- Hangs a 1 kg pan-tilt camera from above, over a monitor.
- Datum: centre of the camera's top face; mm. Two M4 screws go down into it at ±12 across.
- Support: the rear face of an upright bracket, 24 behind the datum, with M5 threads at ±10 across, 254 and 290 below. The bracket's top is 217 below.
- The camera is up to 68 in radius and turns. Its underside, 47 in radius, lies 205 below the datum.
- Two hinged antennas, 6 thick, rise past the camera's top face at ±26 across, 51 behind the datum.
- Two leads, 5 and 4 thick, come from behind and enter the camera 44 below the datum; their plugs must pass.
- The picture must stay steady while the robot drives. Indoors.
- Make 40 a year.

The support sits under the camera and the fixing on top, so the arm has to go round the back. One strip of steel, 40 × 5 mm, does it with three bends: up from the bracket, rearward, up behind the camera and forward over it. At 40 mm wide it passes between the antennas, 3 mm clear of each when they stand straight up.

The rearward step has only 12 mm between bracket and turning camera. The 5 mm strip leaves 4 mm below and 3 mm above. The upright runs 99 mm behind the datum, 31 mm clear of the camera, where plugs can be handled.

Stiffness sets the thickness. With 10 N at 100 mm from the upright the camera sags about 0.3 mm; 2 mm sheet would sag about 5 mm and nod at every joint in the floor. Stress is low, about 14 MPa beside the lead hole.

That hole is 22 mm, level with the leads' entry, and takes a grommet. The top holes are 5 mm for M4, which lets the camera be squared to the screen. The arm is powder-coated.

CAD program (build123d, mm):

```python
"""Camera arm. The origin is in the middle of the camera's top face; Y points to the rear and Z up."""

from build123d import *

CLEAR = {3: 3.4, 4: 4.5, 5: 5.5, 6: 6.6, 10: 11}
THIN = 2
STOUT = 5
WEB_Y = -65
ARM_W, ARM_FOOT_Z, ARM_STEP_Z, ARM_BACK_Y, ARM_HOLE = 40, 1460, 1549, 12, 22
ARM_SCREWS = [(x, z) for x in (-10, 10) for z in (1472, 1508)]
CAMERA_Y, LENS_Z = -87, 1594
LID_Z1 = 136
CAP_T = 15
STEM_L = 17
CAP_SCREW_X = 12
CAP_TOP = LID_Z1 + STEM_L + CAP_T
CABLE_PORT_Z = 124
LEFT = (-1, 0, 0)
BEHIND = (0, 1, 0)
CUT = Mode.SUBTRACT


def level(z):
    return Plane.XY.offset(z)


def outline(corners):
    """A face through corners (u, v) or (u, v, radius)."""
    with BuildSketch() as sketch:
        Polygon(*[c[:2] for c in corners], align=None)
        for u, v, *radius in corners:
            if any(radius):
                fillet(sketch.vertices().sort_by_distance((u, v))[0], radius[0])
    face = sketch.face()
    return face if face.normal_at().Z > 0 else -face


def inset(corners, by):
    """An open run of corners, moved to its left."""
    points = [Vector(c[:2]) for c in corners]
    normals = [(b - a).normalized().rotate(Axis.Z, 90) for a, b in zip(points, points[1:])]
    moved = [p + (m + n) * (by / (1 + m.dot(n))) for p, m, n in zip(points, [normals[0], *normals], [*normals, normals[-1]])]
    return [(p.X, p.Y, *c[2:]) for p, c in zip(moved, corners)]


def folded(run, t):
    """The section of a bent strip that lies to the left of a run of corners; the inside radius is one thickness."""
    points = [Vector(p) for p in run]
    lefts = [(b - a).cross(c - b).Z > 0 for a, b, c in zip(points, points[1:], points[2:])]
    near = [0, *[2 * t if left else t for left in lefts], 0]
    far = [0, *[t if left else 2 * t for left in lefts], 0]
    return outline([(*p, r) for p, r in zip(run, near)] + [(*p, r) for p, r in zip(inset(run, t), far)][::-1])


def pins(plane, spots, d, length, mode=Mode.ADD):
    with BuildSketch(plane) as sketch:
        with Locations(*spots):
            Circle(d / 2)
    extrude(sketch.sketch, length, mode=mode)


def holes(plane, spots, d, depth):
    pins(plane, spots, d, -depth, CUT)


pair = lambda u, v=0: [(-u, v), (u, v)]
REAR_FACE = lambda y: Plane((0, y, 0), LEFT, BEHIND)

place = lambda y, z: (y - CAMERA_Y, z - LENS_Z - CAP_TOP)
foot, back = place(WEB_Y + THIN, ARM_FOOT_Z), ARM_BACK_Y - CAMERA_Y
step = place(0, ARM_STEP_Z)[1]
with BuildPart() as arm:
    extrude(Plane.YZ * folded([(-16, 0), (back, 0), (back, step + STOUT), (foot[0], step + STOUT), foot], STOUT), ARM_W / 2, both=True)
    holes(level(STOUT), pair(CAP_SCREW_X), CLEAR[4] + 0.5, STOUT)
    holes(REAR_FACE(foot[0] + STOUT), [(x, place(0, z)[1]) for x, z in ARM_SCREWS], CLEAR[5], STOUT)
    holes(REAR_FACE(back + STOUT), [(0, CABLE_PORT_Z - CAP_TOP)], ARM_HOLE, STOUT)

result = arm.part
```
